Drug cabinet door on a hospital robot: design the catch on the door that the lock's bolt drops into.

Take the door's inner face as datum, with depths going into the cabinet. The bolt comes down from the ceiling, 20 mm deep and 10 wide, and occupies depths 22 to 42 mm. Its lock is screwed on through slots and can be set 3 mm either way in depth. Its tip ends 15 mm below the ceiling. A ramp on its door side, from the tip to 10 mm above it, lets the door slam shut past it. The door face has two M5 threads 18 mm apart, 24 mm below the ceiling, centred on the bolt. A thin cup will close the catch from below, so leave a flat underside.

Someone may pull the door outward with 400 N at the bolt. It must not give or rattle much. It is wiped with disinfectant and sits near hands and trays. Each robot has two doors, so 400 a year.

An angle does it: one leg on the door, the other reaching in with an eye for the bolt. It is laser cut from stainless 304, bent once and tumbled, which takes the edges off and needs no coat.

The pull acts 15.5 mm above the screws, so the upright leg bends with 400 × 15.5 = 6,200 N mm. Between the two 5.5 mm holes and the edges, 25 mm of its 36 mm width is left. In 3 mm sheet that gives 165 MPa. Sheet of 2 mm would pass 370 MPa and bend.

The top of the reaching leg lies 7 mm below the ceiling. It meets the bolt's ramp 2 mm under its upper end, and the tip goes 5 mm out below the sheet. The eye is 24 x 16 mm. With the lock set to it, its inner edge is 0.2 mm from the bolt, which stops rattle, while 3 mm on each side forgives a door that hangs a little off. The tip's corners are rounded to 6 mm.

The model, in CadQuery:

```python
"""Keeper. The lock's bolt drops into its eye

It is drawn where it sits in the robot: x runs to the right, into the cabinet, from the door's inner face at x = -222;
y runs forward from the bolt's middle; z runs up from the floor, with the ceiling's underside at z = 1115.
"""

import cadquery as cq

ENDS = (-1, 1)  # rear and front
WIDTH = 500
SIDE = WIDTH / 2
SKIN = 1.5
DOOR_RAIL = 25
PANEL_X = -SIDE + SKIN + DOOR_RAIL
DOOR_FACE = PANEL_X + SKIN
BOLT_X = -190
BOLT = (20, 10)
KEEPER_Z, KEEPER_W, KEEPER_T, KEEPER_PITCH, LOCK_RAIL_Z = 1108, 36, 3, 18, 1091
CLEAR = {3: 3.4, 4: 4.5, 5: 5.5, 6: 6.6, 8: 9}


def door_angle(reach):
    """An angle on the door's inner face, with round corners at its tip."""
    bottom = LOCK_RAIL_Z - 12
    inner_x, inner_z = DOOR_FACE + KEEPER_T, KEEPER_Z - KEEPER_T
    angle = (
        cq.Workplane("XZ")
        .polyline([
            (reach, KEEPER_Z),
            (DOOR_FACE, KEEPER_Z),
            (DOOR_FACE, bottom),
            (inner_x, bottom),
            (inner_x, inner_z),
            (reach, inner_z),
        ])
        .close()
        .extrude(KEEPER_W / 2, both=True)
    )
    # the bend, inside and outside
    angle = angle.edges(cq.selectors.NearestToPointSelector((inner_x, 0, inner_z))).fillet(KEEPER_T)
    angle = angle.edges(cq.selectors.NearestToPointSelector((DOOR_FACE, 0, KEEPER_Z))).fillet(2 * KEEPER_T)
    angle = angle.edges("|Z and >X").fillet(6)
    holes = (
        cq.Workplane("YZ", origin=(DOOR_FACE, 0, 0))
        .pushPoints([(e * KEEPER_PITCH / 2, LOCK_RAIL_Z) for e in ENDS])
        .circle(CLEAR[5] / 2)
        .extrude(KEEPER_T)
    )
    return angle.cut(holes)


angle = door_angle(BOLT_X + BOLT[0] / 2 + 7)
eye = (
    cq.Workplane("XY", origin=(BOLT_X - 1.8, 0, KEEPER_Z))
    .rect(BOLT[0] + 4, BOLT[1] + 6)
    .extrude(-KEEPER_T)
    .edges("|Z")
    .fillet(1)
)
keeper = angle.cut(eye)

result = keeper
```
